Thirteen clear ribs stick out of the back of our rover, and they need a tray beneath them to close the tail from below. Measure from the rear wall's outer face, the floor's top and the centre plane.

The ribs are 2.5 mm thick at a 15 mm pitch, from 90 mm left to 90 mm right. They end 87 to 92 mm out. Their lower edges run straight from wall to tip:
- at 0 and ±15: from 2 above the floor to 2.5 below
- at ±30: from 1.1 above to 8.8 below
- at ±45 to ±75: from 0 to 16.5 below
- at ±90: from 0.8 above to about 11 below

The wall has two 3.4 mm holes, 67.5 mm either side of centre and 6 above the floor, reached from inside. For ground clearance stay within 25 mm below the floor. The tray carries only itself. Five a year.

The tray follows the ribs 1 to 2 mm below their edges, so its section changes all the way: nearly flat at the wall, with two troughs that end 17.5 mm below the floor. Bent sheet can't take that shape, and five a year won't pay for a forming tool. It is powder printed in PA12.

The skin is 2 mm thick measured upright, which leaves about 1.75 mm through the troughs' steepest sides. It is 188 mm wide and 86 mm long, so the ribs' tips show just beyond it. The rear corners are rounded to 14 mm. Its lowest point is 19.5 mm below the floor.

Two lugs stand at the wall's holes, with 2.3 mm pilots 9 mm deep for tapping screws from inside. Each is 7 mm thick and rises in the 12.5 mm gap between two ribs, with 2.75 mm free on both sides. The lugs run 24 mm back along the skin, because the tray hangs from them alone. With so little weight, two screws are enough.

The model, in build123d:

```python
"""Undertray. Under the tail ribs; x = 0 is the outer face of the rear wall (the comb) and z = 0 the floor's top."""

from build123d import *

PIVOT_Z = 178
BLOCK_H = 36
FLOOR_Z = PIVOT_Z - BLOCK_H / 2
FLOOR_X = 172
SKIN = 2
CREASES = (8, 6, 14)
UNDERTRAY_ROOT = [(0, 1), (17, 1), (43, -1), (77, -1), (94, 0)]  # heights over the floor
UNDERTRAY_TIP = [(0, -3.5), (17, -3.5), (43, -17.5), (77, -17.5), (94, -11)]
UNDERTRAY_X = 260
COMB_T = 2
COMB_FACE = FLOOR_X + COMB_T
UNDERTRAY_LUG_Y = 67.5
UNDERTRAY_LUG_Z = 166
PILOT = 2.3
UP = (0, 0, 1)
EAST = (1, 0, 0)
SIDES = (-1, 1)
CUT = Mode.SUBTRACT


def outline(points, plane=Plane.XY):
    """A closed sketch through (x, y) corners; (x, y, r) is a rounded corner."""
    with BuildSketch(plane) as sketch:
        with BuildLine():
            Polyline([p[:2] for p in points], close=True)
        make_face()
        for x, y, r in (p for p in points if len(p) == 3):
            fillet(sketch.vertices().sort_by_distance((x, y, 0))[0], r)
    return sketch.sketch


def prism(points, plane, depth, mode=Mode.ADD, taper=0):
    extrude(outline(points, plane), amount=depth, dir=plane.z_dir, taper=taper, mode=mode)


def facing(at, way):
    return Location(Plane(at, z_dir=way))


def boss(d, places, length, way=UP, mode=Mode.ADD):
    with Locations(*[facing(at, way) for at in places]):
        Cylinder(d / 2, length, align=(Align.CENTER, Align.CENTER, Align.MIN), mode=mode)


def holes(d, places, depth, way=UP):
    boss(d, places, depth, way, CUT)


def both_ways(half):
    """A half outline on the +x side, and its mirror image."""
    return half + [(-p[0], *p[1:]) for p in half[::-1]]


def skin(section, x, thickness=SKIN):
    """The shell's cross-section at x, with its creases rounded."""
    top = [(*p, r) for p, r in zip(section[1:], CREASES)] + [section[-1]]
    under = [(y, z - thickness, *r) for y, z, *r in top]
    return outline(both_ways(top + under[::-1]), Plane.YZ.offset(x))


length, w = UNDERTRAY_X - COMB_FACE, UNDERTRAY_TIP[-1][0] + 1
with BuildPart() as tray:
    loft([skin(UNDERTRAY_ROOT, 0), skin(UNDERTRAY_TIP, length + 1)], ruled=True)
    prism([(-1, -w), (length, -w, 14), (length, w, 14), (-1, w)], Plane.XY.offset(-30), 40, Mode.INTERSECT)
    for s in SIDES:
        z = UNDERTRAY_LUG_Z - FLOOR_Z
        prism([(0, -2.3), (24, -6.9), (11, z + 4), (0, z + 4)], Plane.XZ.offset(-s * UNDERTRAY_LUG_Y - 3.5), 7)
        holes(PILOT, [(0, s * UNDERTRAY_LUG_Y, z)], 9, EAST)

result = tray.part
```
